Piston for a grab cylinder that works both ways at 250 bar. Lengths are from the rod's shoulder, toward the rod's end.

- Rod: Ø45 up to the shoulder, with a 1 mm chamfer. Then a seat of Ø31.95 to 26 mm, with an O-ring at 11 to 14; a relief to 30; and thread M30 × 2 to 58.
- Barrel: honed bore Ø75.
- With the rod drawn in, the end cap's face is at 64 and a Ø10 oil port in the wall is centred at 48. Oil must get in there.
- Force: 110 kN pushing, 71 kN pulling, several times a minute. When a tine of the grab is prised open, the oil shut in behind the piston reaches 310 bar, which makes 137 kN.
- The cylinder swings and takes side knocks, so metal must not touch the bore.
- It must be drawn tight on the rod by hand tools and must not work loose.

We need 600 a year.

Pushing, the piston leans on the rod's shoulder. Oil acts directly on the rod's Ø32 end, so 90 kN is left for the contact ring between Ø33 and Ø43: about 150 MPa. At 310 bar it is 112 kN and about 190 MPa. C45 bears both. Pulling, 28 mm of M30 × 2 thread takes 71 kN at some 56 MPa in shear.

Seat, thread and grooves are turned in one chucking, so the seal runs true to the rod. The body is Ø74.6 and 40 long. One seal groove sits in the middle, and a guide band 9.7 wide on each side of it keeps steel off the bore.

The last 20 mm are a Ø52 nose, which leaves 11.5 mm in front of the oil port. The whole piston is 60 long, 4 short of the cap.

The nose has two flats, 46 across, for a spanner. An M8 set screw goes through it onto the rod's thread and locks the piston.

CAD program (build123d, mm):

```python
"""Piston. The rod's shoulder is at z = 138, and the brief's lengths run down from it."""

from math import radians, tan
from build123d import *

M8 = (8, 1.25)
M10 = (10, 1.5)
M12 = (12, 1.75)
M16 = (16, 2)
M10_FINE, M14_FINE, M16_FINE, M18_FINE, M20_FINE, M27_FINE, M33_FINE = (10, 1), (14, 1.5), (16, 1.5), (18, 1.5), (20, 1.5), (27, 2), (33, 2)
G14, G38, G12 = (13.157, 1.337), (16.662, 1.337), (20.955, 1.814)  # ISO 228 G 1/4, G 3/8, G 1/2
TAP_DRILL = {M8: 6.8, M10: 8.5, M12: 10.2, M16: 14, M10_FINE: 9, M14_FINE: 12.5, M16_FINE: 14.5, M18_FINE: 16.5, M20_FINE: 18.5, M27_FINE: 25, M33_FINE: 31, G14: 11.8, G38: 15.5, G12: 19}
BORE = 75
PISTON_Z = 78
PISTON_END = 138
PISTON_THREAD = (30, 2)
PISTON_SEAT = 32
PISTON_NOSE_D = 52
PISTON_FLATS = 46
GUIDE_T = 1.5
GUIDE_W = 9.7
ON_BASE = (Align.CENTER, Align.CENTER, Align.MIN)


def stepped(start, steps, edge=1.0, bore=False):
    """Half outline (r, z) of a stepped round or bore: (diameter, end) for each step, with a chamfer on every corner that stands out."""
    way, points = (-1 if bore else 1), []
    radii = [d / 2 for d, _ in steps]
    for k, (r, z0, z1) in enumerate(zip(radii, [start] + [z for _, z in steps], [z for _, z in steps])):
        low, high = (min(edge, way * (r - radii[n]) / 2) if 0 <= n < len(radii) else edge for n in (k - 1, k + 1))
        points += [(r - way * low, z0), (r, z0 + low)] if low > 0.2 and r else [(r, z0)]
        points += [(r, z1 - high), (r - way * high, z1)] if high > 0.2 and r else [(r, z1)]
    return points


def half_section(outside, bore=None):
    """The sketch that a turned piece is revolved from."""
    bore = bore or [(0, outside[0][1]), (0, outside[-1][1])]
    with BuildSketch(Plane.XZ) as sketch:
        with BuildLine():
            Polyline(*outside, *bore[::-1], close=True)
        make_face()
    return sketch.sketch


def groove_section(grooves, to):
    """Sketch of grooves (root diameter, from, to), open toward the diameter given."""
    with BuildSketch(Plane.XZ) as sketch:
        for root, z0, z1 in grooves:
            with Locations(((root + to) / 4, (z0 + z1) / 2)):
                Rectangle(abs(to - root) / 2, z1 - z0)
    return sketch.sketch


def drilled(at, along, d, depth, **more):
    return {"at": Vector(at), "along": Vector(along).normalized(), "d": d, "depth": depth, **more}


def tapped(at, along, thread, length, depth=None):
    return drilled(at, along, TAP_DRILL[thread], depth or length + 2.5 * thread[1], thread=thread, length=length)


def drillings(holes):
    """What drills (118 degrees), countersinks and taps take away."""
    tools = []
    for hole in holes:
        r, depth = hole["d"] / 2, hole["depth"]
        mouth = [(hole["thread"][0] / 2, -2), (hole["thread"][0] / 2, hole["length"]), (r, hole["length"])] if "thread" in hole else [(r, -2)]
        if "sink" in hole:
            mouth = [(hole["sink"] / 2 + 2, -2), (r, hole["sink"] / 2 - r)]
        point = 0 if hole.get("flat") else r / tan(radians(59))
        outline = Wire.make_polygon([(x, 0, z) for x, z in [(0, -2), *mouth, (r, depth), (0, depth + point)]])
        tools.append(Plane(hole["at"], z_dir=hole["along"]) * Solid.revolve(Face(outline), 360, Axis.Z))
    return tools


PISTON_NOSE, PISTON_STEP, PISTON_MID = PISTON_Z + 20, PISTON_Z + 34, PISTON_END - 20
PISTON = stepped(PISTON_Z, [(PISTON_NOSE_D, PISTON_NOSE), (BORE - 0.4, PISTON_END)], 0.5), [(PISTON_THREAD[0] / 2, PISTON_Z), *stepped(PISTON_Z, [(PISTON_THREAD[0], PISTON_STEP), (PISTON_SEAT, PISTON_END)], 0.5, bore=True)[2:]]
PISTON_SEAL = (BORE - 15.5, PISTON_MID - 3.15, PISTON_MID + 3.15)  # ISO 7425-1
PISTON_GUIDES = [(BORE - 2 * GUIDE_T, z - GUIDE_W / 2, z + GUIDE_W / 2) for z in (PISTON_MID - 12, PISTON_MID + 12)]
PISTON_LOCK = [tapped((PISTON_NOSE_D / 2, 0, PISTON_Z + 10), (-1, 0, 0), M8, 14, 18)]
PISTON_FLAT_L = PISTON_NOSE - PISTON_Z - 2

with BuildPart() as part:
    revolve(half_section(*PISTON), Axis.Z)
    revolve(groove_section([PISTON_SEAL, *PISTON_GUIDES], BORE), Axis.Z, mode=Mode.SUBTRACT)
    with Locations(*[(0, side * PISTON_FLATS, PISTON_Z) for side in (1, -1)]):  # a spanner here draws the piston tight, while a bar through the eye on the rod's far end holds the rod
        Box(BORE, PISTON_FLATS, PISTON_FLAT_L, align=ON_BASE, mode=Mode.SUBTRACT)
    add(drillings(PISTON_LOCK), mode=Mode.SUBTRACT)

result = part.part
```
